The shaft turns one driven wheel of a 10 t cart and carries its gearbox. Distances are from the wheel's middle, inboard positive.

- Wheel: bore 80 mm, from -100 to +100, key 22 x 14, pushed on from outboard.
- Bearings: 70 x 31 mm, starting 130 each way, with M70 x 2 locknuts 12 wide beyond. Outboard, a loose ring fills the space between wheel and bearing.
- Seals: 90 mm shaft at +111 to +123, 65 mm at +182 to +190.
- Gearbox: hollow shaft 60 mm, +220 to +460, key 18 x 11, held by a washer and an M20 bolt. It needs slight end play.

The wheel load is 55 kN when driving and 72 kN as a crane sets the load down. Peak torque is 2,700 N m, both ways. The gearbox's torque arm adds 7.7 kN at +215. We need 200 a year.

Everything threads on from two ends, so the diameters fall away from one 90 mm collar. The wheel butts against that collar, which is also the inboard seal's running surface.

I turn the shaft from quenched and tempered C45 bar, 636.5 mm long, in two chuckings, cut the keyseats and grind the seats between centres so that they run true together. For that, both ends have a 60° centre, the inboard one at the mouth of the M20 thread.

Sharp inside corners would invite cracks, above all at the stub's root, where peak torque comes both ways. So each shoulder's inside corner has a radius of 1 mm, which the 1.5 mm chamfers of wheel and bearings clear. In the thread reliefs and at the 65 mm neck, where a step is only 1 mm high, the radius is 0.8 mm. At the stub's root it lies in an undercut 1 mm deep, which clears even a hollow shaft without a chamfer; a plain radius would hold such a shaft 0.9 mm off its shoulder and use up the end play. The undercut costs a little strength: peak torque gives 70 MPa in its 58 mm, against 64 MPa in a plain 60 mm.

With the load at mid-span between bearings 291 mm apart, bending is 55 × 0.291/4 = 4.0 kN m, about 91 MPa at the keyed wheel seat; set-down gives 119 MPa. The torque arm's 7.7 kN, 69.5 mm beyond the inboard bearing's middle, adds up to 0.27 kN m at mid-span, or 6 MPa, so driving stays below set-down. Torque gives about 68 MPa in the keyed 60 mm stub. A 220 mm key keeps the pressure there to 111 MPa.

Two small lengths matter. The 80 mm seat ends 2 mm inside the wheel's outer face, so the locknut clamps the wheel and not the shaft's own step. The stub is 0.5 mm longer than the hollow shaft, so the washer seats on it and leaves the end play.

The part in build123d (millimetres):

```python
"""Drive shaft. z runs outboard from the wheel's middle, so the brief's inboard distances are negative here."""

from build123d import *

WHEEL_W = 200
HUB = WHEEL_W / 2
SEAT_D, JOURNAL_D, COLLAR_D, ABUT_D, NECK_D, STUB_D = 80, 70, 90, 82, 65, 60
BEARING_W = 31
BEARING_AT = HUB + 30
NUT_W = 12
NUT_AT = BEARING_AT + BEARING_W
SHAFT_END, NECK_END = NUT_AT + NUT_W + 3, 220
WHEEL_KEY = (22, 14, 180, 9)
STUB_KEY = (18, 11, 220, 7)
HOLLOW_L = 240
STUB_END = NECK_END + HOLLOW_L + 0.5
END_BOLT = 20
END_TAP = 42
END_DRILL = 52
END_CENTRE = 28  # mouth of the 60 degree centre ahead of the thread
CENTRE_D, CENTRE_MOUTH, CENTRE_DEEP = 6.3, 13.2, 14  # plain 60 degree centre in the outboard end
X = Vector(1, 0, 0)
Z = Vector(0, 0, 1)


def half_section(profile, fillets=()):
    """The sketch of a round piece, from (radius, z) points; fillets are sizes, each with the points that it rounds."""
    with BuildSketch(Plane.XZ) as section:
        Polygon(*profile, align=None)
        for size, points in fillets:
            fillet([v for v in section.vertices() if any(abs(v.X - r) + abs(v.Y - z) < 0.01 for r, z in points)], size)
    return section.sketch


J = JOURNAL_D / 2
THREAD_RELIEF = (NUT_AT - 2, NUT_AT + 2, J - 1.5)  # M70 x 2 for the locknuts
JOURNAL = [(J + 0.01, THREAD_RELIEF[0] - 2), (J - 0.5, THREAD_RELIEF[0]), (THREAD_RELIEF[2], THREAD_RELIEF[0]), (THREAD_RELIEF[2], THREAD_RELIEF[1]), (J, THREAD_RELIEF[1]), (J, SHAFT_END - 1.5), (J - 1.5, SHAFT_END)]
SEAL_LAND = [(COLLAR_D / 2, HUB), (COLLAR_D / 2, BEARING_AT - 6), (COLLAR_D / 2 - 1.2, BEARING_AT - 3), (ABUT_D / 2, BEARING_AT - 3), (ABUT_D / 2, BEARING_AT)]
STUB_ROOT = [(STUB_D / 2 - 1, NECK_END), (STUB_D / 2 - 1, NECK_END + 2), (STUB_D / 2 - 0.01, NECK_END + 4)]  # undercut, so that the root's radius clears the hollow shaft
SHAFT_OUTBOARD = [(COLLAR_D / 2, -HUB), (SEAT_D / 2 + 0.015, -HUB), (SEAT_D / 2 + 0.015, HUB - 5), (SEAT_D / 2 - 1, HUB - 2), (J + 0.01, HUB - 2), *JOURNAL]
SHAFT_INBOARD = [(r, -z) for r, z in [*SEAL_LAND[1:], (J + 0.01, BEARING_AT), *JOURNAL, (NECK_D / 2, SHAFT_END), (NECK_D / 2, NECK_END - 3), (NECK_D / 2 - 0.8, NECK_END),
                                      *STUB_ROOT, (STUB_D / 2 - 0.01, STUB_END - 1.5), (STUB_D / 2 - 1.5, STUB_END)]]
STUB_KEY_AT = -(NECK_END + STUB_END) / 2
END_HOLE = [(0, 0), (END_CENTRE / 2, 0), (END_BOLT / 2, (END_CENTRE - END_BOLT) / 2 * 3**0.5), (END_BOLT / 2, END_TAP), (8.75, END_TAP), (8.75, END_DRILL), (0, END_DRILL)]  # centred and tapped, with the drill's run-out
PLAIN_CENTRE = [(CENTRE_MOUTH / 2, SHAFT_END), (CENTRE_D / 2, SHAFT_END - (CENTRE_MOUTH - CENTRE_D) / 2 * 3**0.5), (CENTRE_D / 2, SHAFT_END - CENTRE_DEEP), (0, SHAFT_END - CENTRE_DEEP)]
INSIDE_CORNERS = [
    (1, [(SEAT_D / 2 + 0.015, -HUB), (J + 0.01, HUB - 2), (ABUT_D / 2, 3 - BEARING_AT), (J + 0.01, -BEARING_AT), *[(r, -z) for r, z in STUB_ROOT[:2]]]),
    (0.8, [(NECK_D / 2, -SHAFT_END), *[(THREAD_RELIEF[2], s * z) for s in (-1, 1) for z in THREAD_RELIEF[:2]]]),  # steps only 1 high
]


def keyway(key, d, at):
    """The outline of a key on the floor of its seat, on the +x side of a shaft."""
    with BuildSketch(Plane((d / 2 - key[3], 0, at), x_dir=Z, z_dir=X)) as slot:
        SlotOverall(key[2], key[0])
    return slot.sketch


with BuildPart() as shaft:
    revolve(half_section([(0, -STUB_END), *SHAFT_INBOARD[::-1], *SHAFT_OUTBOARD, *PLAIN_CENTRE], INSIDE_CORNERS), Axis.Z)
    extrude(keyway(WHEEL_KEY, SEAT_D, 0), WHEEL_KEY[1], mode=Mode.SUBTRACT)
    extrude(keyway(STUB_KEY, STUB_D, STUB_KEY_AT), STUB_KEY[1], mode=Mode.SUBTRACT)
    revolve(half_section([(r, z - STUB_END) for r, z in END_HOLE]), Axis.Z, mode=Mode.SUBTRACT)

result = shaft.part
```
